This cover closes the drive end of an oil-free vane vacuum pump: a 120 mm chamber at 100 mbar and about 155 °C (estimate), in a dusty room. Measured from the shaft's axis and the face toward the rotor, the chamber's axis lies 9 mm aside, ringed by six M8 screws and two 6 mm dowels on 138 mm; a 35 mm shaft runs in a 35 x 47 x 7 mm seal and a 62 mm ball bearing that fills 11 to 34.8 mm; its cap has three M5 screws on 75 mm; and the fan housing centres on 88 mm, with six M8 screws on 104 mm, 22 mm out. The bearing carries 0.86 kN, the rotor clears the cover by 0.06 mm, and 35 kg of motor and inverter hangs 300 mm beyond the housing's seat when the pump is lifted; 3,000 a year.

Bearing, seal and fan housing must share the shaft's axis. The bores therefore step down from the outer side, 62, 47 and 36 mm, and are cut in one set-up with the dowel holes. The blank is sand-cast iron, and the face toward the rotor is ground because only 0.06 mm separates them.

A 3 mm lip stops the seal. The hub ends flush with the bearing, so a cap can press on the outer ring. Its 88 mm outside, which also centres the fan housing, leaves 13 mm round the bearing, with 4 mm of metal on either side of the M5 threads.

Six pads rise to 22 mm. Their M8 holes go 18 mm deep with the drilling, which leaves 4 mm before the chamber. The hanging motor gives 35 x 9.81 x 0.3 = 103 N m, or about 2 x 103 / (6 x 0.052) = 660 N on the worst screw.

One dowel has a round hole. The other has a slot that points at the first, so a small error in spacing can't jam the cover.

The part in FreeCAD (millimetres):

```python
"""Drive cover."""

import math
import FreeCAD as App
import Part
from FreeCAD import Vector

DRAFT = 1
EASY = 0.02
PITCH = {4: 0.7, 5: 0.8, 6: 1, 8: 1.25, 10: 1.5, 12: 1.75}
OFFSET = 9
FLANGE_D = 155
BOLT_CIRCLE = 138
DOWEL_D = 6
DOWEL_SLOT = 8
BEARING_OD = 62
BEARING_W = 23.8
SEAL_OD = 47
SEAL_CHAMFER = 1
COVER_T, COVER_LIP, COVER_HUB_D, COVER_PAD, SEAT = 12, 3, 88, 22, 11
COVER_BORE, MOUNT_CIRCLE, SPOT, SPOT_D = 36, 104, 1.5, 20
DRIVE_H = SEAT + BEARING_W
CAP_CIRCLE = 75
CAP_THREAD = 12
UP = Vector(0, 0, 1)


def slope(angle):
    return math.tan(math.radians(angle))


def ring_of(d, count, start=0, centre=(0, 0)):
    """Points on a circle."""
    angles = [math.radians(start + 360 * k / count) for k in range(count)]
    return [(centre[0] + d / 2 * math.cos(a), centre[1] + d / 2 * math.sin(a)) for a in angles]


def loop(arcs):
    """A closed wire of the arcs, with straight lines between them."""
    edges = []
    for k, arc in enumerate(arcs):
        following = arcs[(k + 1) % len(arcs)]
        edges += [arc, Part.makeLine(arc.Vertexes[-1].Point, following.Vertexes[0].Point)]
    return Part.Wire(edges)


def rect(xs, ys, r, z):
    """A rectangle with rounded corners at height z."""
    corners = [(xs[1] - r, ys[1] - r), (xs[0] + r, ys[1] - r), (xs[0] + r, ys[0] + r), (xs[1] - r, ys[0] + r)]
    return loop([Part.makeCircle(r, Vector(x, y, z), UP, 90 * k, 90 * k + 90) for k, (x, y) in enumerate(corners)])


def drafted(xs, ys, r, z0, z1, angle=DRAFT):
    """The rounded rectangle at z0, narrowing on its way to z1."""
    inset = abs(z1 - z0) * slope(angle)
    root = rect(xs, ys, r, z0)
    end = rect((xs[0] + inset, xs[1] - inset), (ys[0] + inset, ys[1] - inset), r - inset, z1)
    return Part.makeLoft([root, end], True, True)


def boss(point, d, z0, z1, angle=DRAFT):
    """A round boss, d across at z1, that widens toward its root at z0."""
    h = abs(z1 - z0)
    return Part.makeCone(d / 2 + h * slope(angle), d / 2, h, Vector(*point, z0), Vector(0, 0, z1 - z0))


def drill(points, z, d, depth):
    """Cylinders that go down from height z."""
    return [Part.makeCylinder(d / 2, depth, Vector(x, y, z - depth)) for x, y in points]


def tap(points, z, m, depth):
    """A blind thread, drilled three pitches deeper."""
    return drill(points, z, m, depth) + drill(points, z, tap_drill(m), depth + 3 * PITCH[m])


def tap_drill(m):
    return round(m - PITCH[m] + 0.01, 1)


def blend(part, z, r=3):
    """Rounds the inside corners at height z."""
    edges = [e for e in part.Edges
             if abs(e.BoundBox.ZMin - z) < 0.01 and abs(e.BoundBox.ZMax - z) < 0.01
             and e.Length < FLANGE_D]  # leaves out the flange's rim
    return part.makeFillet(r, edges)


COVER_SCREWS, COVER_DOWELS = ring_of(BOLT_CIRCLE, 6, 0, (OFFSET, 0)), ring_of(BOLT_CIRCLE, 2, 90, (OFFSET, 0))
CAP_SCREWS, MOUNT_SCREWS = ring_of(CAP_CIRCLE, 3), ring_of(MOUNT_CIRCLE, 6, 30)


def cover_casting(stock=2):
    top = DRIVE_H + stock
    flange = boss((OFFSET, 0), FLANGE_D - 0.6, -stock, COVER_T + SPOT)
    hub = boss((0, 0), COVER_HUB_D + 2 * stock, COVER_T - 1, top, 2)
    hub = hub.rotated(Vector(), UP, 30)  # the seam lies inside a pad
    # pads for the fan housing
    pad = drafted((30, 61), (-9, 9), 8.5, COVER_T, COVER_PAD + stock, 2)
    pads = [pad.rotated(Vector(), UP, 30 + 60 * k) for k in range(6)]
    return blend(flange.multiFuse([hub] + pads), COVER_T + SPOT)


height = DRIVE_H
centre = [(0, 0)]
cover = cover_casting().common(Part.makeBox(200, 200, height, Vector(-100, -100, 0)))

cuts = drill(centre, height, BEARING_OD, height - SEAT)
cuts += drill(centre, height, SEAL_OD, height - COVER_LIP)
cuts += drill(centre, height, COVER_BORE, height)
cuts.append(boss((0, 0), SEAL_OD, SEAT, SEAT - SEAL_CHAMFER, 30))  # the seal's lead-in
cuts += drill(COVER_SCREWS, COVER_T + SPOT, SPOT_D, SPOT)
cuts += drill(COVER_SCREWS, COVER_T, 9, COVER_T)

# a hole for one dowel, and a slot toward it for the other
cuts += drill(COVER_DOWELS[:1], COVER_T + SPOT, DOWEL_D + EASY, COVER_T + SPOT)
x, y = COVER_DOWELS[1]
slot_r = (DOWEL_D + EASY) / 2
reach = DOWEL_SLOT / 2 - slot_r
slot = loop([
    Part.makeCircle(slot_r, Vector(x, y + reach, 0), UP, 0, 180),
    Part.makeCircle(slot_r, Vector(x, y - reach, 0), UP, 180, 360),
])
cuts.append(Part.Face(slot).extrude(Vector(0, 0, COVER_T + SPOT)))
cuts += tap(CAP_SCREWS, height, 5, CAP_THREAD)

# spigot and pads for the fan housing
around = Part.makeCylinder(FLANGE_D / 2, height, Vector(0, 0, COVER_PAD))
spigot = Part.makeCylinder(COVER_HUB_D / 2 - 0.015, height, Vector(0, 0, COVER_PAD))
cover = cover.cut(around.cut(spigot))
cuts += tap(MOUNT_SCREWS, COVER_PAD, 8, 14)

result = cover.cut(cuts).removeSplitter()
Part.show(result)
```
